Refrigerant leaves a thin capillary in a cooler's outdoor bay and must rise through the floor to a distributor at the evaporator. This part is the connection. Heights are z from the unit's underside, all on one upright axis; mm.

- Capillary: copper, 4 outside, upper end at z 265
- Distributor: brass, socket 6.1 bore, 15 deep, mouth at z 455
- On the way it passes a rubber grommet at z 371 to 378 and a rubber bush at z 384 to 395, both of 5 bore, which must grip it
- It arrives fixed to the distributor and is lowered through both
- The capillary is joined last, by torch, with the rubber in place
- Tight at 26 bar
- 2,000 a year

The rubber decides the outside: 6 mm in bores of 5 is gripped all round. It also suits the distributor's socket, with 0.05 mm a side for braze.

A wall of 0.9 mm leaves a bore of 4.2, so the capillary slips straight in with 0.1 mm a side and needs no reducer. At 26 bar the hoop stress is 2.6 x 4.2 / 1.8 = 6 MPa, which is trivial.

Length follows from the torch. The lower end is at z 255, where the capillary laps 10 mm, and that joint lies over 100 mm below the nearest rubber. Copper still carries harmful heat that far within a minute, so a wet cloth goes round the tube just below the grommet. The upper end goes 6 mm into the distributor. That makes 206 mm.

It is copper tube, sawn square. It stays straight and plain, because a bend or a swelling wouldn't pass through the rubber. Only the lower end's outer edge is shaped: left square, it would stand 0.5 mm a side over the rubber's bores, and would catch and cut them. A chamfer of 0.6 mm brings it down to 4.8, which enters bores of 5, and leaves 0.3 mm of wall at the mouth. Both ends are deburred.

The part in FreeCAD (millimetres):

```python
"""Distributor tail. Its lower end is z = 0 here, which is 255 above the unit's underside."""

import FreeCAD as App
import Part
from FreeCAD import Vector

TAIL_Z, TAIL_D, TAIL_WALL = 255, 6, 0.9  # the lower end's height, where the capillary is brazed in, well below the rubber
DISTRIBUTOR_Z = 455
DISTRIBUTOR_LAP = 6
LEAD_IN = 0.6  # chamfer on the lower end, which has to enter rubber bores of 5; deburr both ends

outside = TAIL_D
bore = TAIL_D - 2 * TAIL_WALL
length = DISTRIBUTOR_Z + DISTRIBUTOR_LAP - TAIL_Z
z = 0

tube = Part.makeCylinder(outside / 2, length, Vector(0, 0, z))
tube = tube.makeChamfer(LEAD_IN, [edge for edge in tube.Edges if edge.BoundBox.ZMax < z + LEAD_IN])
result = tube.cut(Part.makeCylinder(bore / 2, length, Vector(0, 0, z)))
Part.show(result)
```
